- Worm wheel of a robot's wrist joint, and the gripped member of its slip clutch.
- Datum: the wheel's axis and mid-plane.
- The worm is hardened, single start, right hand: module 2, 18 mm pitch diameter, 22 mm over the thread. Its axis lies 42 mm from the wheel's. Ratio 33:1.
- Two steel cones enter from the two sides and are pressed together with 2.9 kN. Their flanks lean 8° to the axis, measure 26 mm in radius at 5.75 mm from the mid-plane, and start 1 mm from it.
- The clutch slips at 130 N m; the teeth must carry that.
- The joint turns at 7.5°/s, in grease.
- The housing's cavity is 73 mm in diameter.
- 40 a year.

At 130 N m the teeth take 130 / 0.033 = 3.9 kN while sliding on a hardened worm at only 0.04 m/s. Pearlitic ductile iron suits that slow, greased contact and is stronger than the usual cast bronze. I estimate 230 MPa at the roots, still to be tested.

The rim is throated, so the 33 teeth wrap the worm and bear along lines across a 14 mm face, not at points. It measures 71 mm at its widest, inside the cavity.

The body is 23 mm wide, to give the cones length. It is bored to an 8° taper from each face. Each cone presses with 2.9 kN / sin 8° = 21 kN over some 1,700 mm², about 12 MPa, which the rim holds as a ring.

The blank is turned from cast bar and the gaps are ball-milled, with a smaller cutter for the roots. That is slow, but needs no hob made to match the worm.

The part in build123d (millimetres):

```python
"""Wrist wheel."""

import math
from types import SimpleNamespace as Sizes
from build123d import *

EDGE = 0.5  # lead-in chamfer
TIGHT = 0.012  # a bearing's seat on its shaft, k5 to m5
PRESSURE_ANGLE = 20
BACKLASH = 0.1  # of the module
HUB_KEY, PINION_KEY, CONE_KEY, SHOULDER_KEY = (8, 7, 22), (8, 7, 28), (10, 8, 22), (14, 9, 45)
LARGE_KEY, SMALL_KEY, ROLL_KEY = (5, 5, 16), (3, 3, 12), (5, 5, 12)
SQUARE_KEYS = HUB_KEY, PINION_KEY, CONE_KEY, SHOULDER_KEY, LARGE_KEY, SMALL_KEY, ROLL_KEY
KEY_RUN_OUT = 3
TURRET_Y, TURRET_WORM_Z, SHOULDER_Z = -15, 330, 515
UPPER_ARM = 695
FOREARM = 712
LEAN = 38.5
DIP = 44.5
SHOULDER_X, UPPER_X, FOREARM_X = -55, -230, -110
TUBE_OFFSET = 50  # from a worm's plane to the tube that carries its housing
ELBOW_X, WRIST_X = UPPER_X + TUBE_OFFSET, FOREARM_X - TUBE_OFFSET
BIG = Sizes(name="Large", module=3.5, d=31.5, thread=44, face=11.5, bearing=(17, 40, 12), half=66, box=26, bolt=20.5, screw=4, bell=44, flange=8,
            collar=(78, 20), end=(70, 5), cover=70, wall=1.5, motor=50, stub=16, key=LARGE_KEY, run_out=0, coupling=26, tight=TIGHT, lead_at=28.5, lead=6, way=(18, 10), well=11)
SMALL = Sizes(name="Small", module=2, d=18, thread=30, face=7, bearing=(10, 26, 8), half=46, box=18, bolt=13.5, screw=3, bell=34, flange=5,
              collar=(49.5, 6), end=(54, 24), cover=48, wall=1.5, motor=32, stub=9, key=SMALL_KEY, run_out=KEY_RUN_OUT, coupling=17, tight=0.01, lead_at=18.5, lead=5, way=(16, 8.5), well=10)
WHEEL_HALF, CONE_FROM, CONE_TO, CONE_ANGLE = 11.5, 1, 12.5, 8  # turret, elbow and wrist grip their wheel between two sprung cones
WHEEL_HUB_D, WHEEL_HUB_TO = 72, 36  # the shoulder's wheel carries the whole arm, and is keyed
RACE_TO = 40
C90 = Sizes(name="Disc spring 90", d=90, bore=46, t=2.5, free=5.7, fitted=3.7, kN=7.2)
C70 = Sizes(name="Disc spring 70", d=70, bore=40.5, t=1.8, free=4, fitted=2.95, kN=2.9)
TURRET = Sizes(name="Turret", worm=BIG, teeth=27, r=71, top=RACE_TO + 2, cavity=110, room=61, seat=38, key=CONE_KEY, key_at=0, cone=32, spring=C90, cover=331,
               pcd=131, cap_screw=5, cap_angles=[22.5 + 45 * k for k in range(8)], watts=150)
SHOULDER = Sizes(name="Shoulder", worm=BIG, teeth=31, r=74, top=29, cavity=119, room=48, seat=50, key=SHOULDER_KEY, key_at=11.5, cover=311,
                 pcd=134, cap_screw=6, cap_angles=[0, 45, 135, 180, 225, 270, 315], watts=250,
                 bearing=(60, 95, 23), bearing_at=94, seal=(70, 90, 10), flange=98, flange_t=12, flange_pcd=82, flange_screw=8)
ELBOW = Sizes(name="Elbow", worm=BIG, teeth=27, r=62, top=29, cavity=105, room=50, seat=38, key=CONE_KEY, key_at=0, cone=32, spring=C90, cover=241,
              pcd=114, cap_screw=5, cap_angles=[60 * k for k in range(6)], watts=150,
              bearing=(40, 62, 15), bearing_at=23, seal=(45, 62, 7), flange=67, flange_t=9, flange_pcd=54, flange_screw=6)
WRIST = Sizes(name="Wrist", worm=SMALL, teeth=33, r=48, top=24, cavity=73, room=41, seat=38, key=CONE_KEY, key_at=-1.3, cone=26, spring=C70, cover=231,
              pcd=84, cap_screw=4, cap_angles=[60 * k for k in range(6)], watts=60,
              bearing=(40, 62, 15), bearing_at=34, seal=(45, 62, 7), flange=88, flange_t=18)


def polar(r, angle, at=(0, 0)):
    return at[0] + r * math.cos(math.radians(angle)), at[1] + r * math.sin(math.radians(angle))


def disc(d, *points):
    with BuildSketch() as sketch:
        with Locations(*(points or [(0, 0)])):
            Circle(d / 2)
    return sketch.sketch


def rect(width, height, r=0, *points):
    with BuildSketch() as sketch:
        with Locations(*(points or [(0, 0)])):
            RectangleRounded(width, height, r) if r else Rectangle(width, height)
    return sketch.sketch


def path_face(turns):
    """A face from corners, each a point or the three points of an arc, with straight lines between them."""
    edges = [Edge.make_three_point_arc(*turn) for turn in turns if len(turn) == 3]
    edges += [Edge.make_line(a[-1], b[0]) for a, b in zip(turns, turns[1:] + turns[:1]) if (Vector(a[-1]) - Vector(b[0])).length > 1e-6]
    face = Face(Wire.combine(edges)[0])
    return Sketch([face if face.normal_at().Z > 0 else -face])


def outline(*points):
    """A polygon of corners (x, y) or (x, y, radius)."""
    turns = []
    for before, corner, after in zip(points[-1:] + points[:-1], points, points[1:] + points[:1]):
        at = Vector(corner[:2])
        if len(corner) == 2:
            turns.append([at])
            continue
        u, v = (Vector(before[:2]) - at).normalized(), (Vector(after[:2]) - at).normalized()
        r, half = corner[2], math.radians(u.get_angle(v)) / 2
        turns.append([at + u * r / math.tan(half), at + (u + v).normalized() * (r / math.sin(half) - r), at + v * r / math.tan(half)])
    return path_face(turns)


WAY = {"x": Vector(1, 0, 0), "y": Vector(0, 1, 0), "z": Vector(0, 0, 1)}


def across(axis, level):
    if isinstance(axis, Plane):
        return axis.offset(level)
    return {"x": Plane.YZ.offset(level), "y": Plane.XZ.offset(-level), "z": Plane.XY.offset(level)}[axis]


def along(axis):
    return axis.z_dir if isinstance(axis, Plane) else WAY[axis]


def pad(sketch, start, end, axis="z", mode=Mode.ADD):
    extrude(across(axis, start) * sketch, amount=end - start, dir=along(axis), mode=mode)


def cut(sketch, start, end, axis="z"):
    pad(sketch, start, end, axis, Mode.SUBTRACT)


def spun(profile, plane=Plane.XY, mode=Mode.ADD):
    """Revolves corners (radius, height) about a plane's normal."""
    revolve(plane * (Plane.XZ * outline(*profile)), Axis(plane.origin, plane.z_dir), mode=mode)


def mouth(point, start, end, axis):
    return Plane(across(axis, start).from_local_coords(point), z_dir=along(axis) * math.copysign(1, end - start))


def bore(d, start, end, axis="z", at=(0, 0), lead=EDGE):
    """A seat with a lead-in."""
    depth = abs(end - start)
    spun([(0, 0), (d / 2 + lead, 0), (d / 2, lead), (d / 2, depth), (0, depth)], mouth(at, start, end, axis), Mode.SUBTRACT)


def key_depth(key):
    """Depth of the seat in the shaft, DIN 6885."""
    return {3: 1.8, 4: 2.5, 5: 3, 6: 3.5, 7: 4, 8: 5, 9: 5.5}[key[1]]


def key_sides(key):
    return (1, -1) if key in SQUARE_KEYS else (1,)


def keyway_top(d, key):
    return d / 2 - key_depth(key) + key[1] + 0.3


def keyway(d, key, start, end):
    top = keyway_top(d, key)
    cut(rect(top, key[0], 0, *[(side * top / 2, 0) for side in key_sides(key)]), start, end)


def centres(joint):
    return (joint.worm.d + joint.worm.module * joint.teeth) / 2


def gap_arcs(joint, z):
    """The gap that the worm's thread rolls out of its wheel at that height: a flank inward, the round root, a flank outward."""
    m, r = joint.worm.module, joint.worm.d / 2
    pitch_r, lean = m * joint.teeth / 2, math.tan(math.radians(PRESSURE_ANGLE))
    deepest, highest = math.sqrt((r + m) ** 2 - z ** 2), r - 1.15 * m

    def rolled(side, reach):
        """Where the wheel is touched by the thread's point that reaches so far from the worm's axis."""
        rho, x = math.hypot(reach, z), centres(joint) - reach
        y = side * ((math.pi / 4 + BACKLASH / 2) * m - (rho - r) * lean) + m / 2 * math.atan2(z, reach)
        contact = (pitch_r - x) / (side * lean * reach / rho + m / 2 * z / rho ** 2)
        return Vector(x, contact).rotate(Axis.Z, math.degrees((y - contact) / pitch_r))

    right, left = ([rolled(side, reach) for reach in (deepest, 0.55 * deepest + 0.45 * highest, highest)] for side in (-1, 1))
    root = (right[0] + left[0]) / 2 + 0.38 * (left[0] - right[0]).rotate(Axis.Z, 90)
    return [right[::-1], [right[0], root, left[0]], left]


def cone_at(joint, z):
    return joint.cone + (abs(z) - WHEEL_HALF / 2) * math.tan(math.radians(CONE_ANGLE)), z


def wheel_blank(joint):
    """A throated rim. The shoulder's has a long hub; the others are bored to a cone from each face."""
    worm = joint.worm
    pitch_d = worm.module * joint.teeth
    with BuildPart() as part:
        pad(disc(pitch_d + 2.6 * worm.module), -worm.face, worm.face)
        pad(disc(pitch_d - worm.module), -WHEEL_HALF, WHEEL_HALF)
        Torus(centres(joint), worm.d / 2 - worm.module, mode=Mode.SUBTRACT)
        if joint is SHOULDER:
            pad(disc(WHEEL_HUB_D), -CONE_TO, WHEEL_HUB_TO)
            bore(joint.seat, WHEEL_HUB_TO, -CONE_TO)
        else:
            spun([(0, -WHEEL_HALF), *[cone_at(joint, z) for z in (-WHEEL_HALF, -CONE_FROM / 4, CONE_FROM / 4, WHEEL_HALF)], (0, WHEEL_HALF)], mode=Mode.SUBTRACT)
    return part.part


def gap_angles(joint):
    """One tooth stands on +x."""
    return [360 * (k + 0.5) / joint.teeth for k in range(joint.teeth)]


UP = (0, 0, 1)
OUT = (1, 0, 0)


def frame(origin, z, x):
    return Location(Plane(origin, x, z))


def point(place, at=(0, 0, 0)):
    return [round(v, 4) for v in (place * Pos(*at)).position]


UPPER_WAY, FOREARM_WAY = Vector(0, *polar(1, 90 + LEAN)), Vector(0, *polar(1, 180 + DIP))
UPPER = frame((UPPER_X, TURRET_Y, SHOULDER_Z), UPPER_WAY, OUT)
ELBOW_AT = point(UPPER, (0, 0, UPPER_ARM))[1:]
FORE = frame((FOREARM_X, *ELBOW_AT), FOREARM_WAY, OUT)
WRIST_AT = point(FORE, (0, 0, FOREARM))[1:]
TURRET.place = frame((0, TURRET_Y, TURRET_WORM_Z), UP, (0, 1, 0))
SHOULDER.place = frame((SHOULDER_X, TURRET_Y, SHOULDER_Z), (-1, 0, 0), (0, 1, 0))
ELBOW.place = frame((ELBOW_X, *ELBOW_AT), OUT, -UPPER_WAY)
WRIST.place = frame((WRIST_X, *WRIST_AT), (-1, 0, 0), -FOREARM_WAY)
TURRET.angle, SHOULDER.angle, ELBOW.angle, WRIST.angle = 0, -90 - LEAN, 270 + DIP - LEAN, 90 + DIP  # of the next link, in the joint's frame
joint = WRIST

heights = [(joint.worm.face + EDGE) * k / 3 for k in range(-3, 4)]
with BuildPart() as gap:
    loft([Pos(0, 0, z) * path_face(gap_arcs(joint, z)).face() for z in heights])
with BuildPart() as part:
    add(wheel_blank(joint))
    add([Rot(0, 0, angle) * gap.part for angle in gap_angles(joint)], mode=Mode.SUBTRACT)
    if joint is SHOULDER:
        keyway(joint.seat, joint.key, -CONE_TO, WHEEL_HUB_TO)

result = part.part
```
